The hollow base of an industrial robot stands on a foot plate with a Ø200 mm opening, which must be closed from inside so that dust stays out and the cable harness can't touch the floor. The part lies on the plate's flat top, where four M6 threads wait on a Ø232 circle at 45° to the axes, and a round wall of 259 mm bore surrounds it. It also carries the M6 stud of a harness clip, 52 mm from the centre toward the rear cable window and 41.5 mm to one side; the clip sees only the pull of slack cables. We need 300 a year.

The part closes a hole and holds one light clip, so a flat disc is enough. It is laser-cut from 2 mm DC01 sheet and zinc plated, with no bend and no tool to pay for.

At Ø250 it overlaps the opening by 25 mm all round and stays 4.5 mm clear of the wall, so it drops in without fitting. Four Ø6.6 holes on the Ø232 circle take the M6 screws and keep 5.7 mm of metal to the edge.

The fifth hole, Ø6 at (52, 41.5), takes a self-clinching stud pressed in from below. A welded stud would burn the zinc, and a loose bolt would need a second hand under the floor. With the stud fixed, the clip and its nut go on from above, through the cable window.

CAD program (build123d, mm):

```python
"""Floor cover."""

from math import cos, radians, sin, tan
from typing import NamedTuple
from build123d import *

THREAD = {2.5: 0.45, 3: 0.5, 4: 0.7, 5: 0.8, 6: 1, 8: 1.25, 10: 1.5, 14: 2}
TAP_DRILL = {2.5: 2.05, 3: 2.5, 4: 3.3, 5: 4.2, 6: 5, 8: 6.8, 10: 8.5, 14: 12}
CLEARANCE = {2.5: 2.9, 3: 3.4, 4: 4.5, 5: 5.5, 6: 6.6, 8: 9, 10: 11, 14: 15.5}
DRILL_POINT = tan(radians(20))


def on_z(z, way=1, x=0, y=0):
    return Plane((x, y, z), x_dir=(1, 0, 0), z_dir=(0, 0, way))


def polar(r, angle):
    return r * cos(radians(angle)), r * sin(radians(angle))


def circle_of(count, d, start=0):
    return [polar(d / 2, start + 360 * k / count) for k in range(count)]


class Holes(NamedTuple):
    """A pattern of holes that start on a face, whose z points out of the metal."""

    face: Plane
    points: list
    d: float
    depth: float
    kind: str = "plain"  # or "tapped", "reamed"
    blind: bool = False
    sink: tuple = (0, 0)  # counterbore: diameter, depth
    on_to: float = 0  # where the drill goes on beyond the thread, as a passage
    point: float = DRILL_POINT

    @property
    def drill(self):
        return TAP_DRILL[self.d] if self.kind == "tapped" else self.d

    @property
    def drilled(self):
        """Depth of the drill's full diameter."""
        spare = {"plain": 0, "tapped": 2 * THREAD.get(self.d, 0), "reamed": 1}[self.kind]
        return max(self.depth + spare * self.blind, self.on_to)

    @property
    def from_behind(self):
        """The same through holes, as seen from the face where they come out."""
        behind = Plane(self.face.origin - self.face.z_dir * self.depth, self.face.x_dir, -self.face.z_dir)
        return self._replace(face=behind, points=[(x, -y) for x, y in self.points], sink=(0, 0))

    def spot_faced(self, d, height=3):
        """With a flat seat cut into the skin round each hole."""
        return self._replace(face=self.face.offset(height), depth=self.depth + height, sink=(d, height))

    @property
    def seats(self):
        """Where the screws' heads bear."""
        return [self.face.location * Pos(x, y, -self.sink[1]) for x, y in self.points]


def clear(face, points, size, depth, sink=(0, 0)):
    return Holes(face, points, CLEARANCE[size], depth, sink=sink)


class Clip(NamedTuple):
    """A P-clip. Its lower leg lies on z = 0, its bundle runs along y, and its screw stands on +x."""

    d: float
    width: float
    band: float
    liner: float
    screw: float
    reach: float  # from the bundle to the screw

    @property
    def centre(self):
        return self.band + self.liner + self.d / 2

    @property
    def legs(self):
        return 2 * self.band + 0.02


BASE_CLIP = Clip(25, 15, 1, 1.8, 6, 24.5)
FLOOR_COVER, FLOOR_COVER_BOLTS = (250, 2), circle_of(4, 232, 45)
FLOOR_COVER_HOLES = clear(on_z(FLOOR_COVER[1]), FLOOR_COVER_BOLTS, 6, FLOOR_COVER[1])
CLIP_STUD = (6, 12)
FLOOR_CLIP = (52, 66)
CLIP_STUD_HOLE = Holes(on_z(FLOOR_COVER[1]), [(FLOOR_CLIP[0], FLOOR_CLIP[1] - BASE_CLIP.reach)], CLIP_STUD[0], FLOOR_COVER[1])


def outline(points):
    """A face through the corners (x, y); a third number rounds that corner."""
    with BuildSketch() as sketch:
        Polygon(*[p[:2] for p in points], align=None)
        for x, y, radius in (p for p in points if len(p) == 3):
            fillet(sketch.vertices().sort_by_distance((x, y, 0))[0], radius)
    face = sketch.sketch.face()
    return face if face.normal_at().Z > 0 else -face


def spin(section, at=Plane.XY, mode=Mode.ADD):
    """Revolves the half section (radius, height) about the plane's normal."""
    revolve(at.location * Plane.XZ.location * outline(section), Axis(at.origin, at.z_dir), mode=mode)


def disc(d, low, high, at=Plane.XY, mode=Mode.ADD):
    spin([(0, low), (d / 2, low), (d / 2, high), (0, high)], at, mode)


def drill(*patterns):
    for holes in patterns:
        r, core, (sink, sunk) = holes.d / 2, holes.drill / 2, holes.sink
        section = [(0, 0)] + ([(sink / 2, 0), (sink / 2, -sunk), (r, -sunk)] if sunk else [(r, 0)])
        if holes.blind:
            step = [(r, -holes.depth), (core, -holes.depth)] if holes.kind == "tapped" else []
            section += step + [(core, -holes.drilled), (0, -holes.drilled - core * holes.point)]
        else:
            section += [(r, -holes.depth), (0, -holes.depth)]
        tool = Solid.revolve(Plane.XZ.location * outline(section), 360, Axis.Z)
        add([holes.face.location * Pos(x, y) * tool for x, y in holes.points], mode=Mode.SUBTRACT)


with BuildPart() as cover:
    disc(FLOOR_COVER[0], 0, FLOOR_COVER[1])
    drill(FLOOR_COVER_HOLES, CLIP_STUD_HOLE)

result = cover.part
```
